- Drives the feed of a hand flaring tool until the flare is finished, then lets go.
- Slides vertically in a steel bush, bore 4, length 6, flush with the underside of the handle's hub (the datum).
- A Ø5 coil spring pushes it down from above, in a Ø5.8 hole. The bush must stop it at its lowest point.
- Below the hub a steel collar turns with it. In the collar's face is a notch 4.76 wide and 3 deep; its forward wall starts 1.2 below the face.
- The collar begins in contact with the hub and draws away. The pawl must ride out over the forward wall after 1.3 mm.
- Worst torque 6 N·m at 10.5 mm radius: 570 N sideways.
- Clicks once a turn after release, in grease.
- Quantity: 8,000 a year.

Reach is what sets the release. The wall starts 1.2 mm down and the collar moves 1.3 mm. With a 0.2 mm chamfer on the tip to start the ride-out, the pawl must stand 2.7 mm below the hub. That also keeps it 0.3 mm off the notch's floor.

The shank is Ø3.9, a sliding fit in the bush. Just before release the 570 N acts near the tip, about 2.5 mm below the bush, and bends the shank to about 245 MPa. A Ø5.4 head, 1.5 mm thick, lands on the bush and fixes the reach; the spring sits on top of it.

A plain headed pin like this is cold headed from 16MnCr5 wire in one blow. Case hardening gives the tip a wearing skin over a tough core, and grinding brings the shank to size.

CAD program (CadQuery, mm):

```python
"""Pawl. Origin: the middle of its tip, 2.7 below the hub's underside when the pawl is at its lowest; the head is at +Z."""

import cadquery as cq

pawl_d, pawl_reach, pawl_head_d, pawl_head_l, pawl_chamfer = 3.9, 2.7, 5.4, 1.5, 0.2
bush_l = 6

neck = pawl_reach + bush_l
pawl = (
    cq.Workplane("XY")
    .circle(pawl_d / 2)
    .extrude(neck)
    .faces("<Z")
    .edges()
    .chamfer(pawl_chamfer)
)
head = cq.Workplane("XY", origin=(0, 0, neck)).circle(pawl_head_d / 2).extrude(pawl_head_l)

result = pawl.union(head)
```
